- Closes a service window in the front of an oil-filled gearbox, and lets the user see and drain the oil.
- Datum: window centre; x level, y up.
- Recess in the casting: 110 × 44 mm, corner radius 3.5, 8.8 mm deep. A gasket takes 0.8 mm of that depth.
- Opening behind it: 84 × 32 mm, corner radius 9.
- Threads in the casting: four M4 at x ±48.5, y ±15.5.
- With the gearbox level, oil stands at y 0. Sight glass: M20 × 1.5, flange 28 mm.
- Drain plug: M20 × 1.5, head 25 mm, with its own seal. To drain, the gearbox is tilted until the window faces down. It is filled through another plug, in its top.
- Pressure inside up to 0.2 bar; coolant and chips outside. The screw heads must not catch chips.
- 300 a year.

Pressure is slight: 0.02 MPa on 84 × 32 mm is 54 N. The two M20 threads set the thickness. An 8 mm plate sits flush in the recess and leaves 6 mm of thread under the glass's seat and 5 mm under the plug's.

I mill it from S235 flat bar and paint it. It measures 109.2 × 43.2 mm with 3.5 mm corners, so it drops into the recess with 0.4 mm all round.

The glass is at x −11, y 0, with its middle at the oil level. The plug is at x 24, y −3. Its hole reaches from y −13 to y 7, partly under the oil when the gearbox is level, so it is opened only to drain, with a pan below. Both threads open inside the 84 × 32 window. Their seats, 32 and 27 mm across, stay more than 5 mm apart, so each seal has a full flat ring. The four M4 screws are countersunk to keep the front smooth.

CAD program (CadQuery, mm):

```python
"""Window cover."""

import cadquery as cq

WINDOW = (110, 44)
WINDOW_R = 3.5
WINDOW_T = 8
WINDOW_COVER = WINDOW[0] - 0.8, WINDOW[1] - 0.8
WINDOW_HOLES = [(x, y) for x in (-48.5, 48.5) for y in (-15.5, 15.5)]
WINDOW_GLASS = (-11, 0)
WINDOW_PLUG = (24, -3)

result = (
    cq.Workplane("XY")
    .rect(*WINDOW_COVER)
    .extrude(-WINDOW_T)
    .edges("|Z")
    .fillet(WINDOW_R)
    .faces(">Z")
    .workplane(origin=(0, 0, 0))
    .pushPoints(WINDOW_HOLES)
    .cskHole(4.5, 9, 90)
    .faces(">Z")
    .workplane(origin=(0, 0, 0))
    .pushPoints([WINDOW_GLASS])
    .cboreHole(20, 32, 2)
    .faces(">Z")
    .workplane(origin=(0, 0, 0))
    .pushPoints([WINDOW_PLUG])
    .cboreHole(20, 27, 3)
)
```
